Two neighbouring decks in a wet bench end in upright kerbs of polypropylene, each 10 mm thick and 20 mm high. Between them is a 3 mm joint that opens and closes as the decks warm and cool. Drips of acid and caustic must not get down that joint.

Design the piece that covers it. Datum is the middle of the joint at the kerbs' top edge: the kerbs' outer faces lie 11.5 mm to each side, and the deck is 20 mm below. The run is 1,100 mm long, between a back wall and an apron. Allow the joint to open or close by up to 3 mm, and keep the piece removable from above until it is finally fixed. It carries no load. The line has several such joints; make 24 a year.

A flat strip would let drips creep in under its edges, so the cap is a channel turned upside down over both kerbs. It is bought as extruded polypropylene channel and sawn to length, since 24 short lengths a year don't pay for any shaping of our own.

It is 1,096 mm long. At 1,100 mm, which is the whole run, it would have no play at its ends: it would jam between back wall and apron, and couldn't be lifted out freely. The shorter length leaves 2 mm at each end, to be covered with a bead of soft sealant once the cap is welded, or drips would get in there. The plastic is primed first, since sealant holds poorly on bare polypropylene.

The channel is 38 wide and 14 high with 4 mm walls. Inside it is 30 mm wide over 23 mm of kerbs, which leaves 7 mm for the 3 mm of movement: 3.5 mm on each side as drawn, and all of it on one side once the cap is welded.

The flanks reach 10 mm down, half the kerbs' height. Drips fall from their edges outside the joint, and 10 mm stay open above the deck for rinsing.

It is welded to one kerb only. For that it is pushed over until one flank lies against its kerb, and the seam runs along that flank's lower edge; with the cap in the middle, the 3.5 mm gap would leave no seam within reach. The other flank then stands 7 mm off its kerb, and still 4 mm when the joint has opened by 3 mm. Welded to both, it would tie the decks together and the seams would tear.

CAD program (build123d, mm):

```python
"""Seam cap. Straddles the two kerbs at the joint between two decks, and is welded to one of them.

y = 0 is the middle of the joint and z = 0 the kerbs' top edge; x runs along the joint, from -1610 at the back wall to -510 at the apron.
"""

from build123d import *

BAY = 1660
WALL = 15
WIDTH = 2130
SHEET = 10
TUBE = 50
SPAN = BAY - 2 * TUBE
FRONT_X = -WALL - TUBE / 2
POST_X = (FRONT_X, FRONT_X - TUBE - SPAN, -WIDTH + WALL + TUBE / 2)
BACK_X = POST_X[1] + TUBE / 2
APRON_X = -500
SEAM_CAP = (38, 14, 4)
END_PLAY = 2  # at each end, so that the cap lifts out; closed with soft sealant once it is welded
CUT = Mode.SUBTRACT


def block(x0, x1, y0, y1, z0, z1, mode=Mode.ADD):
    """Part: a box between its faces."""
    with Locations(((x0 + x1) / 2, (y0 + y1) / 2, (z0 + z1) / 2)):
        Box(abs(x1 - x0), abs(y1 - y0), abs(z1 - z0), mode=mode)


w, h, t = SEAM_CAP
with BuildPart() as cap:
    block(BACK_X + WALL + END_PLAY, APRON_X - SHEET - END_PLAY, -w / 2, w / 2, t - h, t)
    block(BACK_X, APRON_X, t - w / 2, w / 2 - t, -h, 0, CUT)

result = cap.part
```
